Inside each rounded corner of a robot's sheet steel housing, a lamp board must be held upright, square to the corner's diagonal, to light a curved opal lens. From the corner's centre, the housing's inside face has a radius of 93.5 mm and runs on into two straight walls at right angles, and the lens lies against the curve, reaching 38 degrees to each side of the diagonal and 2 mm inwards. The board is 86 x 18 x 1.6 mm with M3 screw holes 38 mm either side of its middle, shines outwards from between them, has its plug on the back and should stand at least 25 mm behind the lens so that the light spreads; the deck is 29 mm above the lamp's middle, and the yearly number is 800.

The straight walls are the only free places to fix to, since the lens fills the curve. So the bracket is a strip across the corner, with two 45 degree feet that lie flat on those walls from 12 mm behind the curve's end.

That puts its face about 57 mm from the corner's centre. The board goes on the inboard side, where its plug and screws can be reached, and its front stands about 35 mm behind the lens in the middle and 29 mm at the window's ends. It shines through a 66 x 20 mm window, higher than the board's 18 mm so that no edge shades it. Beyond the window, 10 mm of board rests on metal at each end, where two 4.2 mm holes take M3 clinch nuts.

The strip is 30 mm high, well under the deck. It is laser-cut from 1.5 mm DC01, like the wall to which it is spot welded, and coated with it.

The model, in CadQuery:

```python
"""Lamp bracket."""

import math
import cadquery as cq

SHELL_R = 95
SHEET_T, SHEET_R = 1.5, 1.5  # the shell and its fittings, and their inside bend radius
WALL_R = SHELL_R - SHEET_T
LAMP_BACK, LAMP_FOOT, LAMP_H, LAMP_WINDOW, LAMP_WINDOW_R = 12, 20, 30, (66, 20), 3
LAMP_Y = (WALL_R - SHEET_T / 2 - LAMP_BACK) / math.sqrt(2)
LAMP_X = (WALL_R - SHEET_T / 2 + LAMP_BACK) / math.sqrt(2)
LAMP_TOE = LAMP_FOOT / math.sqrt(2)
LAMP_SCREW_X = 38
CLINCH = {3: (4.2, 6.3, 1.5), 4: (5.4, 7.9, 2)}

# half the sheet's thickness, along the mitre of a 45 degree bend and across a foot's end
miter = SHEET_T / 2 * math.tan(math.pi / 8)
end = SHEET_T / 2 / math.sqrt(2)
right = [
    (LAMP_X + miter, LAMP_Y + SHEET_T / 2),
    (LAMP_X + LAMP_TOE + end, LAMP_Y - LAMP_TOE + end),
    (LAMP_X + LAMP_TOE - end, LAMP_Y - LAMP_TOE - end),
    (LAMP_X - miter, LAMP_Y - SHEET_T / 2),
]
left = [(-x, y) for x, y in reversed(right)]

bracket = (
    cq.Workplane("XY")
    .polyline(right + left)
    .close()
    .extrude(LAMP_H / 2, both=True)
    # inside of the bends, then outside
    .edges("|Z").edges(">>Y[-2]").fillet(SHEET_R)
    .edges("|Z").edges(">>Y").fillet(SHEET_R + SHEET_T)
)

window = (
    cq.Workplane("XZ")
    .rect(*LAMP_WINDOW)
    .extrude(-SHELL_R)
    .edges("|Y")
    .fillet(LAMP_WINDOW_R)
)
screws = (
    cq.Workplane("XZ")
    .pushPoints([(-LAMP_SCREW_X, 0), (LAMP_SCREW_X, 0)])
    .circle(CLINCH[3][0] / 2)
    .extrude(-SHELL_R)
)

result = bracket.cut(window).cut(screws)
```
